Two flat levers cross behind a watch and need a pivot where they meet. One lever must be fast on it and the other must turn freely through 45°.

Take the fast lever's face toward its partner as z = 0, with z toward the watch. The fast lever is 0.8 mm thick, below z = 0, and has a 0.85 mm hole. The turning lever is also 0.8 mm thick, with a 1.15 mm hole, and needs 0.1 mm of end play. Both are 2.5 mm wide and of hard bronze. The watch's back lies at z = 1.65, and nothing may touch it.

The levers push sideways on the pivot with up to 15 N. It is worn next to the skin, and the parts are gilded before they are joined. We use 40,000 a year.

If the joint were simply squeezed, the turning lever would jam. I therefore put a shoulder between the two jobs. A 1.25 mm journal, 0.9 mm long, carries the 0.8 mm turning lever with its 0.1 mm of play. A 1.0 mm tenon goes through the fast lever and is flared to 1.6 mm against the shoulder.

The rivet is hollow, with a 0.5 mm bore, so that the tenon can be flared. It is cold headed from brass C260 and then annealed, since the flare stretches the tenon's outside by 60%. Gilding follows the anneal.

The 1.8 mm head overlaps the turning lever's hole, opened as below, by 0.22 mm all round. It is 0.25 mm high and ends at z = 1.15, which is 0.5 mm short of the watch. At 15 N the tenon's 0.59 mm² sees 25 MPa in shear. But the push acts up to 0.5 mm above the shoulder, and these 7.5 N mm bend the tenon to 81 MPa. Annealed C260 yields at about 100 MPa. A 0.8 mm tenon would suit the levers' 0.85 mm and 1.15 mm holes, but it would see 176 MPa and bend for good. I therefore ask the levers' designer to open the fast lever's hole to 1.05 mm and the turning lever's to 1.35 mm, which still leaves over 0.5 mm of bronze on each side.

CAD program (CadQuery, mm):

```python
"""Crossing rivet."""

import cadquery as cq

PLAY = 0.05
LEVER_T = 0.8
LEVER_STEP = LEVER_T + 2 * PLAY  # the turning lever and its end play
BORE, HEAD_D, FLARE_D, HEAD_H, HEAD_R = 0.5, 1.8, 1.6, 0.25, 0.15
TENON_D = 1.0  # bears the levers' push in bending; its hole must be opened from 0.85 to 1.05
JOURNAL_D = 1.25  # its hole must be opened from 1.15 to 1.35

# A hollow rivet with its shoulder at z = 0, its journal and head above and its flared tenon below.
result = (
    cq.Workplane("XY", origin=(0, 0, -LEVER_T - HEAD_H))
    .circle(FLARE_D / 2)
    .extrude(HEAD_H)
    .faces(">Z")
    .workplane()
    .circle(TENON_D / 2)
    .extrude(LEVER_T)
    .faces(">Z")
    .workplane()
    .circle(JOURNAL_D / 2)
    .extrude(LEVER_STEP)
    .faces(">Z")
    .workplane()
    .circle(HEAD_D / 2)
    .extrude(HEAD_H)
    .faces(">Z")
    .workplane()
    .hole(BORE)
    .faces("<Z or >Z")
    .edges()
    .fillet(HEAD_R)
)
```
